A torch is raised and lowered on an anodised aluminium dovetail slide, and its play must be adjustable as it wears. On one side, a gap is left between the slide and the housing for a strip; design the strip.

The dovetail is 6.5 mm deep, and its flanks lean at 60 degrees to its floor. The gap is 3 mm, measured parallel to the floor, and the housing is 54 mm long. Two M3 set screws come through the housing parallel to the floor, at half depth, 16 and 46 mm from the lower end. The strip must not creep out as the slide moves up and down its 50 mm. At the top of its travel, the slide covers only the upper 41 mm of the housing. The torch may press along the slide with 80 N, its weight included, acting 31 mm out from the dovetail. One per machine, 400 machines a year.

Brass slides well on anodised aluminium and wears before it does, so the cheap strip is the part to replace. It is sawn 54 mm long from strip with bevelled edges, so both faces match the 60 degree flanks.

It fills the 3 mm gap but is 6 mm deep in the 6.5 mm dovetail. That leaves 0.25 mm at each edge, so it bears only on its flanks.

The set screws meet the sloping back at an angle and would skid on it. Two flat seats, 3.2 mm across, give the 3 mm screw tips a square face. They also hold the strip lengthways, so the moving slide can't drag it out. At least 1.0 mm of brass is left under each seat, measured square to the flank. The load makes a couple of 80 × 0.031 = 2.5 N m, spread over the strip's 54 mm length, or over 41 mm of it when the slide is at the top.

The model, in FreeCAD:

```python
"""Gib: the strip beside the slide. Z runs up the slide, and the strip's lower end is at Z = -8. Y runs out of the dovetail, whose floor is at Y = 23.5."""

import FreeCAD as App
import Part
from FreeCAD import Vector
from math import radians, tan

BOSS_Z, BOSS_BACK = (-8, 46), 30
DOVETAIL_Y = 23.5
DOVETAIL_W = 36
DOVETAIL_ANGLE = 60
GIB_T = 3
GIB_GAP = 0.25
GIB_ZS = (8, 38)
GIB_SEAT = 3.2
GIB_SEAT_X = -18.2

GIB_Y = (DOVETAIL_Y + BOSS_BACK) / 2
GIB_SEATS = [Part.makeCylinder(GIB_SEAT / 2, GIB_T, Vector(GIB_SEAT_X, GIB_Y, z), Vector(-1, 0, 0)) for z in GIB_ZS]


def way_half(y):
    """From the middle of the dovetail way to its fixed flank, or to the face of the gib."""
    return DOVETAIL_W / 2 - (y - DOVETAIL_Y) / tan(radians(DOVETAIL_ANGLE))


GIB_EDGES = (DOVETAIL_Y + GIB_GAP, BOSS_BACK - GIB_GAP)
GIB_SECTION = [*((-way_half(y), y) for y in GIB_EDGES), *((-way_half(y) - GIB_T, y) for y in reversed(GIB_EDGES))]

corners = [Vector(x, y, BOSS_Z[0]) for x, y in GIB_SECTION]
section = Part.Face(Part.makePolygon(corners + corners[:1]))
gib = section.extrude(Vector(0, 0, BOSS_Z[1] - BOSS_Z[0]))
for seat in GIB_SEATS:
    gib = gib.cut(seat)

result = gib
Part.show(result)
```
